Four of these join a quadcopter's hub to its motor pods; 600 are needed a year. Measure from the inner end.

- A root clamp with a 15.785 mm bore springs onto the first 25.8 mm. An M3 screw enters from above at 13 mm.
- The pod has a 15.915 mm bore, for adhesive, in two seats at 128.5–136.5 mm and 160–168 mm. A 2.8 mm peg rises from below at 164 mm and sets the motor upright.
- The outer end must stop at 177 mm.
- Two 2.2 mm power leads and a 1.6 mm signal lead pass inside, through end plugs with a 12 mm bore.
- The motor lifts with up to 15.8 N at 214 mm. Allow for a 100 N knock there.
- Rain and rough handling; every gram costs flying time.

Bending at the root decides the wall. A 15.875 mm tube with a 0.5 mm wall has a section modulus of 90 mm³, or about 67 mm³ where the vertical hole crosses it. Full lift makes at most 15.8 × 0.201 = 3.2 N m at that hole, or 47 MPa. The 100 N knock makes 20 N m and a nominal 300 MPa, so I choose 7075-T6, which yields near 500 MPa. A soft alloy would bend.

The tube weighs 12 g. So thin a wall can dent, but a dent is easy to see.

It is sawn to 177 mm and drilled in a jig. The two 3.1 mm holes lie 13 mm from each end and pass through both walls. Drilling them in one setting keeps them in line, which keeps the motor upright. The holes are alike, so the tube fits either way round. Paint protects the outside; the ends are masked.

The part in build123d (millimetres):

```python
"""Arm tube."""

from build123d import *

TUBE_D, TUBE_WALL = 15.875, 0.5
TUBE_L = 177
TUBE_PIN = 13
TUBE_PIN_D = 3.1

with BuildPart() as tube:
    with BuildSketch(Plane.YZ):
        Circle(TUBE_D / 2)
        Circle(TUBE_D / 2 - TUBE_WALL, mode=Mode.SUBTRACT)
    extrude(amount=TUBE_L)
    with Locations((TUBE_PIN, 0), (TUBE_L - TUBE_PIN, 0)):
        Cylinder(TUBE_PIN_D / 2, 2 * TUBE_D, mode=Mode.SUBTRACT)

result = tube.part
```
